The pad frame of a 500 kg sheet lifter hangs from a slewing ring, and this part joins the two. Datum is the ring's axis and the top of the frame's 60 mm square tubes, whose middle lines run at x ±163 and y ±162. The ring has a pilot of 259.9 mm diameter, 4 mm high, and twelve M10 threads 26 mm deep on a 236 mm circle, the first at 15° from x. Its other screws, with 16 mm heads on a 172 mm circle, must be reached from below as the frame turns. A hose spindle of 44 mm diameter with two flats 36 mm apart passes through and must be turned along. A fixed guard of 157 mm inside radius surrounds the joint. The part carries 5.7 kN hanging, 0.8 kN m of tipping and 0.9 kN m of turning. Build rate is 60 a year.

A disc of 308 mm diameter reaches at least 21 mm over each of the four tubes for welding and still turns 3 mm inside the guard. It is laser-cut from 12 mm S355. On the worst side a tube pulls with 4.3 kN, about 21 mm outside the screw circle, which gives some 40 MPa in the 10 mm left under the seat.

That seat is a ring-shaped recess, 260 mm outside, 192 mm inside and 2 mm deep. It centres the pilot and gives the ring a flat face. It is milled after welding, because the welds pull the disc out of flat. Four 11 mm holes at (±55, ±55) bolt the frame down on the mill.

Twelve 11 mm holes take the ring's screws. Two 22 mm holes at x ±86 let a key reach the other screws one after another. The centre hole is 46 mm with flats 38 mm apart, so it turns the spindle but leaves it 1 mm of float each side.

CAD program (CadQuery, mm):

```python
"""Centre plate."""

from math import cos, radians, sin
import cadquery as cq

CLEAR = {3: 3.4, 4: 4.5, 5: 5.5, 6: 6.6, 8: 9, 10: 11}
SIDES = (-1, 1)
CENTRE_D, CENTRE_T, KEY_HOLE = 308, 12, 22
CENTRE_HOLES = (110, 110)  # hold the frame on the mill
GEAR_SEAT = (260, 192)
SEAT_DEPTH = 2
INNER_CIRCLE, OUTER_CIRCLE, RING_SCREWS = 86, 118, 12
UNION_D = 44
UNION_FLATS = 36
UNION_FLOAT = 2


def grid(a, b):
    return [(i * a / 2, j * b / 2) for i in SIDES for j in SIDES]


def circle(radius, count, start=0):
    return [(radius * cos(radians(start + 360 * k / count)), radius * sin(radians(start + 360 * k / count))) for k in range(count)]


OUTER_HOLES = circle(OUTER_CIRCLE, RING_SCREWS, 180 / RING_SCREWS)

union_hole = (
    cq.Workplane("XY")
    .circle((UNION_D + UNION_FLOAT) / 2)
    .extrude(CENTRE_T)
    .intersect(cq.Workplane("XY").rect(2 * UNION_D, UNION_FLATS + UNION_FLOAT).extrude(CENTRE_T))
)

plate = cq.Workplane("XY").circle(CENTRE_D / 2).extrude(CENTRE_T).cut(union_hole)

# The ring-shaped recess for a slewing ring.
plate = (
    plate.faces(">Z")
    .workplane(origin=(0, 0, CENTRE_T))
    .circle(GEAR_SEAT[0] / 2)
    .circle(GEAR_SEAT[1] / 2)
    .cutBlind(-SEAT_DEPTH)
)

plate = (
    plate.faces(">Z")
    .workplane(origin=(0, 0, CENTRE_T))
    .pushPoints(OUTER_HOLES + grid(*CENTRE_HOLES))
    .hole(CLEAR[10])
    .pushPoints(circle(INNER_CIRCLE, 2))  # the inner ring's screws pass over these
    .hole(KEY_HOLE)
)

result = plate
```
